This is the right-hand skin of a cleanroom machine's cabinet, and it must come off while the hood above stays on; the hood's skirt ends at z 805. Sizes in mm: x inward from the skin's outer face, y from the machine's front, z from the floor. The skin spans y 12 to 805.5. M6 threads face it in the front post at y 40, z 160 and 770. The rear post fills x 4.5 to 34.5 and has M6 threads facing rearward at x 19.5, z 160, 650, 725 and 780. The floor plate's underside, z 100, has M4 threads at x 19.5, y 200 and 580; castors leave y 119 to 671 free. Fittings (y/z): breaker boss 32 x 22 at 258/713 with M3 screws 19 x 42 apart; 22 mm bulkhead at 755/719; 14 mm ones at 168/427, 168/351 and 245/147. It needs its own earth wire, reachable inside. Yearly: 40.

A large flat skin with many holes, forty times a year, is laser work: 1.5 mm DC01, bent and powder coated. The top edge stops at z 804, 1 mm under the hood's skirt, so the panel comes off past it.

Two flanges stiffen it and take screws. The rear one is 34 mm wide and lies behind the post, with four 6.6 mm holes. The lower one is 30 mm wide and folds under the floor plate. It runs only from y 155 to 625 to stay clear of the castors, and slots at both ends let it bend without tearing. The front edge stays flat and takes two screws into the front post.

The post hides the rear flange from inside, so an ear at z 280 carries on to x 68, where an earth tab can be welded beyond the post. The breaker's opening is 32.5 x 22.5, and the bulkhead holes are 22.3 and 14.5, so each fitting drops in with a little play.

The part in CadQuery (millimetres):

```python
"""Right panel."""

import cadquery as cq

M3, M6 = (3, 0.5), (6, 1)
M14_FINE = (14, 1)
M22_FINE = (22, 1.5)
CLEAR = {M3: 3.4, M6: 6.6, M14_FINE: 14.5, M22_FINE: 22.3}
WIDTH, DEPTH = 504, 816
SKIRT_Z = 805
SHEET = 1.5  # all sheet is bent to an inside radius of its thickness
BEND_RELIEF = (2, 4)
OVERHANG = 9
SIDE_X, FRONT_Y, REAR_Y = WIDTH / 2 - OVERHANG, OVERHANG, DEPTH - OVERHANG
FLOOR_Z = 100
PANEL_Z = FLOOR_Z - SHEET
SIDE_TOP = SKIRT_Z - 1
REAR_FLANGE = 34
SILL_W, SILL_Y, SILL_SCREW_Y, SILL_HOLE = 30, (155, 625), (200, 580), 5.5  # the side panels' flange under the floor plate, between the castors
EAR_X, EAR_Z, EAR_W, EAR_R = 190, 280, 30, 3  # carries a side panel's earth tab
FRONT_SCREW_Z = (160, 770)
SERVICE_SCREW_Z = (160, 650)
MAINS_SCREW_Z = (725, 780)
BREAKER_Y = 258
BREAKER_Z = 713
BREAKER_BOSS = (32, 22)
BREAKER_SCREWS = (19, 42)
EXHAUST_Y = 755
EXHAUST_Z = 719
DRAIN_Y, DRAIN_VALVE_Z, SPOUT_Z = 168, 427, 351
COOLANT_DRAIN_Y, COOLANT_DRAIN_Z = 245, 147
BOX = 30
RIVET_HEAD = 1.5
FRAME_X = SIDE_X - 2 * SHEET - RIVET_HEAD
FRAME_FRONT = 25
POST_X = FRAME_X - BOX / 2
POST_Y = FRAME_FRONT + BOX / 2


def at(y, z):
    return (y, z - PANEL_Z)


def side_holes(d, *spots):
    return cq.Workplane("YZ").pushPoints(spots).circle(d / 2).extrude(-SHEET)


def side_panel():
    """The right-hand blank: its face on x = 0, its lower edge on z = 0."""
    back, (relief, rise), sill = REAR_Y - SHEET, BEND_RELIEF, SILL_Y[1] - SILL_Y[0]
    ear = SIDE_X - REAR_FLANGE - EAR_X
    bend = 2 * SHEET  # outside radius

    panel = (
        cq.Workplane("XY")
        .moveTo(0, FRONT_Y + 2 * SHEET)
        .lineTo(0, back - bend)
        .tangentArcPoint((-bend, bend))
        .lineTo(-REAR_FLANGE, back)
        .lineTo(-REAR_FLANGE, back - SHEET)
        .lineTo(-bend, back - SHEET)
        .tangentArcPoint((SHEET, -SHEET))
        .lineTo(-SHEET, FRONT_Y + 2 * SHEET)
        .close()
        .extrude(SIDE_TOP - PANEL_Z)
    )
    notch = (
        cq.Workplane("XY", origin=(0, sum(SILL_Y) / 2, 0))
        .rect(4 * SHEET, sill + 2 * relief)
        .extrude(rise)
    )
    flange = (
        cq.Workplane("XZ", origin=(0, SILL_Y[1], 0))
        .moveTo(-SILL_W, 0)
        .lineTo(-bend, 0)
        .tangentArcPoint((bend, bend))
        .lineTo(0, rise)
        .lineTo(-SHEET, rise)
        .lineTo(-SHEET, bend)
        .tangentArcPoint((-SHEET, -SHEET))
        .lineTo(-SILL_W, SHEET)
        .close()
        .extrude(sill)
    )
    earth_ear = (
        cq.Workplane("XZ", origin=(-REAR_FLANGE - ear / 2, back, EAR_Z - PANEL_Z))
        .rect(ear + EAR_W, EAR_W)
        .extrude(SHEET)
        .edges("|Y")
        .fillet(EAR_R)
    )
    sill_holes = (
        cq.Workplane("XY")
        .pushPoints([(POST_X - SIDE_X, y) for y in SILL_SCREW_Y])
        .circle(SILL_HOLE / 2)
        .extrude(SHEET)
    )
    rear_holes = (
        cq.Workplane("XZ", origin=(0, back, 0))
        .pushPoints([(POST_X - SIDE_X, z - PANEL_Z) for z in SERVICE_SCREW_Z + MAINS_SCREW_Z])
        .circle(CLEAR[M6] / 2)
        .extrude(SHEET)
    )
    return (
        panel.cut(notch)
        .union(flange)
        .union(earth_ear)
        .cut(sill_holes)
        .cut(side_holes(CLEAR[M6], *[at(POST_Y, z) for z in FRONT_SCREW_Z]))
        .cut(rear_holes)
    )


breaker = cq.Workplane("YZ", origin=(0, *at(BREAKER_Y, BREAKER_Z)))
breaker_window = breaker.rect(BREAKER_BOSS[0] + 0.5, BREAKER_BOSS[1] + 0.5).extrude(-SHEET)
breaker_holes = (
    breaker.rect(*BREAKER_SCREWS, forConstruction=True)
    .vertices()
    .circle(CLEAR[M3] / 2)
    .extrude(-SHEET)
)

result = (
    side_panel()
    .cut(breaker_window)
    .cut(breaker_holes)
    .cut(side_holes(CLEAR[M22_FINE], at(EXHAUST_Y, EXHAUST_Z)))
    .cut(side_holes(CLEAR[M14_FINE], at(DRAIN_Y, DRAIN_VALVE_Z), at(DRAIN_Y, SPOUT_Z), at(COOLANT_DRAIN_Y, COOLANT_DRAIN_Z)))
)
```
